- Carries two lamps, one above the other, on the outer face of a tilting camera cradle. Each lamp can be swivelled and locked with a key from outside.
- Datum: the cradle's flat outer face, 10 mm aluminium plate, at a height midway between the lamps' axes.
- The plate has two M6 threads for the bracket, 14 mm above and below the datum.
- The lamps' swivel axes are upright, 78 mm out from the face.
- Lamp bosses, 22 mm in diameter with M8 threads, face away from each other. Their ends are 80.5 mm above and below the datum.
- Each lamp weighs 0.8 kg; count 16 N at launch, in any direction as the cradle tilts.
- Permanently in sea water.
- 12 a year.

The two bosses point outward, so a U round both lamps puts every screw head where a key can reach it. One strap does it: 28 mm wide, 4 mm thick, laser-cut with its holes and folded twice.

The inside width is 161 mm, exactly across the bosses. The legs are 92 mm long and their 9 mm holes sit 14 mm from the ends, which puts the swivels 78 mm from the cradle. Two 6.6 mm holes, 28 mm apart in the back, hold the bracket against turning.

Each leg is a cantilever: 16 N × 78 mm = 1.25 N m on a modulus of 75 mm³ gives 17 MPa. Stainless 316 yields at about 200 MPa and needs no coat that a swivelling lamp would rub off. The bends have a 6 mm inside radius, and the leg ends are rounded to 8 mm to spare cables and hands.

CAD program (CadQuery, mm):

```python
"""Lamp bracket. A strap bent to a U: its back is screwed to the cradle's outer face, and a lamp swivels on a screw in each leg.

x runs up, from midway between the lamps; y runs from the leg ends to the cradle's face at y = 92; z runs across the strap, from one edge.
"""

import cadquery as cq

CLEAR = {3: 3.4, 4: 4.5, 5: 5.5, 6: 6.6, 8: 9, 10: 11, 12: 13.5, 16: 17.5}
CHEEK_X = 137
CHEEK_T = 10
LAMP_X = 225
LAMP_Z = (60, -41)
LAMP_SIDE = 30
BRACKET_W, BRACKET_T, BRACKET_R, BRACKET_END, BRACKET_SCREWS = 28, 4, 6, 8, (-14, 14)
BRACKET_SPAN = LAMP_Z[0] - LAMP_Z[1] + 2 * LAMP_SIDE
BRACKET_LEG = LAMP_X + BRACKET_W / 2 - CHEEK_X - CHEEK_T


def block(width, height, radius):
    """A block across the strap from y = 0, with its two far corners rounded."""
    return (
        cq.Workplane("XY")
        .box(width, height, BRACKET_W, centered=(True, False, False))
        .edges("|Z and >Y")
        .fillet(radius)
    )


w, h, t, r = BRACKET_SPAN / 2 + BRACKET_T, BRACKET_LEG, BRACKET_T, BRACKET_R

bracket = block(2 * w, h, r + t).cut(block(2 * (w - t), h - t, r))
bracket = bracket.edges("|X").edges("<Y").fillet(BRACKET_END)

lamp_holes = (
    cq.Workplane("YZ", origin=(-w, BRACKET_W / 2, BRACKET_W / 2))
    .circle(CLEAR[8] / 2)
    .extrude(2 * w)
)
screw_holes = (
    cq.Workplane("XZ", origin=(0, h, BRACKET_W / 2))
    .pushPoints([(x, 0) for x in BRACKET_SCREWS])
    .circle(CLEAR[6] / 2)
    .extrude(t)
)

result = bracket.cut(lamp_holes).cut(screw_holes)
```
